A robot's elbow looks like a ball, 90 mm across. This cover is its inner side and turns with the forearm. Datum: the ball's centre; the joint's axis runs across the robot.

- The rest of the ball belongs to the upper arm and ends 21.4 mm inboard of the centre. Leave a running gap of about 1 mm.
- Forearm bar: 8 mm thick, its inner face 34 mm inboard. It has a round eye of 21 mm radius and leaves toward the wrist 30 mm wide at the axis, tapering to 22 at 235 mm. An M4 thread lies 16 mm from the axis, on the side away from the wrist. Four M5 cap heads, 8.5 mm across and 5 mm high, stand on the inner face, on a 23 mm circle about the axis and at 45° to the bar.
- A sensor plug, 9 mm across, stands on the axis, 6.5 mm proud of the bar. Its 2.5 mm lead runs along the bar to the wrist.
- The forearm's sleeve begins 46 mm from the centre. On the inner side it laps over the ball, from 26 mm off the axis; the upper arm's sleeve and its rubbing strip do so too, from 35.5 and 27 mm.
- Remove it from the inner side to reach the plug.
- 60 a year, painted to match.

What is left for this part is a shallow cap of a 90 mm sphere that has to straddle a bar. I print it in PA12 with a 2.2 mm wall, since boss, slot and notch all lie inside the curve.

The cap is cut off 22.6 mm inboard of the centre, which leaves 1.2 mm to the upper arm's part. One M4 screw holds it: a 12 mm boss stands on the bar's face, with its seat 5 mm above that face, so the head sinks below the ball's surface.

Toward the wrist the cap ends in a straight edge 25 mm from the axis, 1 mm short of the forearm's sleeve. With a full rim the sleeve would lap it by up to 10 mm, and the cap couldn't be pulled off inward.

In that edge a slot 30.4 mm wide lets the tapering bar out with about 0.6 mm at each side, so the cap can turn only slightly on its single screw. The slot's sides meet the bar over only 4 mm, but the cap bears no load. At its corners, beyond 27 mm from the axis, the slot is cut right through the skin, so that its lip ends blunt and not in a feather edge. A 6 mm notch goes in further, to 18 mm, and gives the sensor's lead its way out. The plug itself keeps about 2 mm to the wall. The four screw heads keep only 0.7 mm to the wall and 1 mm to the boss.

Elsewhere the rim reaches 38.9 mm from the axis, so the upper arm's sleeve laps it by 3.4 mm and the rubbing strip by 12 mm. I can't trim the cap there, as the elbow's swing would bare the cut. I have asked the designers of those two pieces to end them 40 mm from the axis on the inner side, which takes 4.5 mm off the sleeve and 13 mm off the strip. That clears the rim by 1.1 mm, and widens the gap between sleeve and ball from about 4 to 7 mm. Until both are cut back, the cap can't be pulled off. The cap is 22 mm deep and the torso stands under 10 mm from the ball, so the arm must be swung forward before the cap is pulled off.

CAD program (build123d, mm):

```python
"""Elbow cheek. The inner cheek, which turns with the forearm."""

from build123d import *

COVER = 2.2  # printed covers
SEAM = 0.6
ELBOW_R = 45
TONGUE_X = (-22, 3)
CLEAR = {3: 3.4, 4: 4.5, 5: 5.5, 6: 6.6, 8: 9, 10: 10.5}  # clearance holes by thread
BAR = 8
UPPER_BAR_X = -21
ELBOW_OUTPUT = (34, 13)
CHEEK_SCREW_Y, CHEEK_SEAT = 16, 5
FOREARM_BAR_X = UPPER_BAR_X + BAR - ELBOW_OUTPUT[1] - BAR
FOREARM_BAR_WIDTHS = (30, 22)
CHEEK_SLOT, CHEEK_NOTCH = (FOREARM_BAR_WIDTHS[0] + 0.4, 27), (6, 18)  # width, and how far from the elbow's axis its blunt lip ends
CHEEK_END = 25  # from the elbow's axis to the straight edge toward the wrist; the forearm's sleeve starts at 26
UP = (Align.CENTER, Align.CENTER, Align.MIN)


def facing(at, way):
    """The place of something whose z axis points that way."""
    return Plane(at, z_dir=way).location


def rods(diameter, length, places, way, mode=Mode.ADD):
    """Round bosses or bores that start at these places and run that way."""
    with Locations(*[facing(at, way) for at in places]):
        Cylinder(diameter / 2, length, align=UP, mode=mode)


IN = (-1, 0, 0)


def elbow_ball(wall=0):
    with BuildPart() as ball:
        Sphere(ELBOW_R - wall, rotation=(0, 90, 0))
    return ball.part


seat = (FOREARM_BAR_X, CHEEK_SCREW_Y, 0)
with BuildPart() as room:
    add(elbow_ball(COVER))
    rods(12, 20, [seat], IN, Mode.SUBTRACT)
with BuildPart() as cheek:
    add(elbow_ball())
    add(room.part, mode=Mode.SUBTRACT)
    split(bisect_by=Plane.YZ.offset(TONGUE_X[0] - SEAM), keep=Keep.BOTTOM)
    split(bisect_by=Plane.XZ.offset(CHEEK_END), keep=Keep.BOTTOM)  # it pulls off inward past the forearm's sleeve
    rods(CLEAR[4], 10, [seat], IN, Mode.SUBTRACT)
    rods(8, 20, [(FOREARM_BAR_X - CHEEK_SEAT, *seat[1:])], IN, Mode.SUBTRACT)
    with Locations((FOREARM_BAR_X - 0.4, -10, 0)):  # slot for the bar, and a notch for the tray sensor's lead
        Box(20, 40, CHEEK_SLOT[0], align=(Align.MIN, Align.MAX, Align.CENTER), mode=Mode.SUBTRACT)
        Box(10, 40, CHEEK_NOTCH[0], align=(Align.CENTER, Align.MAX, Align.CENTER), mode=Mode.SUBTRACT)
    for width, lip in (CHEEK_SLOT, CHEEK_NOTCH):
        with BuildSketch(Plane.YZ):
            Rectangle(ELBOW_R, width, align=(Align.MAX, Align.CENTER))
            Circle(lip, mode=Mode.SUBTRACT)
        extrude(amount=-ELBOW_R, mode=Mode.SUBTRACT)

result = cheek.part
```
